We need the straight members that join the top and bottom plates of a drone's spherical cage to the rest of it. Each one runs between two joint centres 170.7 mm apart. At the plate's end it seats on a stop 2 mm from the centre, at the other end on a stop 5 mm from the centre. The sockets will be made to suit your section, and the joint is permanent.

If somebody pushes a cage joint inward with 70 N, about 120 N of compression comes down the member. Bending stiffness counts as well, because a display spins close inside the cage. It flies, so every gram counts. Use is indoors or on dry evenings. Ten go into each drone, so 100 a year.

The two stops fix the length: 170.7 - 2 - 5 = 163.7 mm, rounded down to a tenth so that a strut never holds its joints apart.

A round tube suits a load that can come from any side. I take 5 mm with a 0.5 mm wall in 7075-T6. Its second moment is 18.1 mm⁴, so it buckles at about 440 N over the full 170.7 mm, against 120 N needed. A 4 mm tube with the same wall would have less than half the bending stiffness, which would let the cage move closer to the display. The 5 mm tube weighs about 3.3 g.

The ends are plain and square. They only bear on the stops and are bonded in their sockets, so no holes weaken the tube. Each piece is sawn against a stop, which repeats the length, and then anodised black.

The model, in CadQuery:

```python
"""Pole strut."""

import math
import cadquery as cq

CAGE_Z, EDGE = 441, 180
POLE_R, POLE_H = 158, 409  # corners of the pole pentagons, from the axis and from the equator
STRUT_D, STRUT_WALL = 5, 0.5
STRUT_GAP, POLE_GAP = 5, 2  # a strut ends on a stop so far from its joint's centre
TOP_AZ = -90


def polar(r, angle):
    return r * math.cos(math.radians(angle)), r * math.sin(math.radians(angle))


def cage_geometry():
    """The cage's 60 corners by (pentagon, neighbouring pentagon)."""
    north = [cq.Vector(0, 0, 1)] + [cq.Vector(*polar(2, TOP_AZ + 72 * k), 1).normalized() for k in range(5)]
    faces = north + [v * -1 for v in north]
    near = [(i, j) for i in range(12) for j in range(12) if 0.4 < faces[i].dot(faces[j]) < 0.5]
    nodes = {(i, j): (faces[i] * 2 + faces[j]) * (EDGE / (faces[0] - faces[1]).Length) for i, j in near}
    for (i, j), p in nodes.items():
        if i in POLES:
            nodes[i, j] = cq.Vector(p.x, p.y, 0).normalized() * POLE_R + faces[i] * POLE_H
    return {key: p + cq.Vector(0, 0, CAGE_Z) for key, p in nodes.items()}


POLES = (0, 6)
NODES = cage_geometry()
POLE_STRUT_L = math.floor(10 * ((NODES[0, 1] - NODES[1, 0]).Length - STRUT_GAP - POLE_GAP)) / 10
d = STRUT_D
wall = STRUT_WALL
length = POLE_STRUT_L

result = cq.Workplane("XY").circle(d / 2).circle(d / 2 - wall).extrude(length)
```
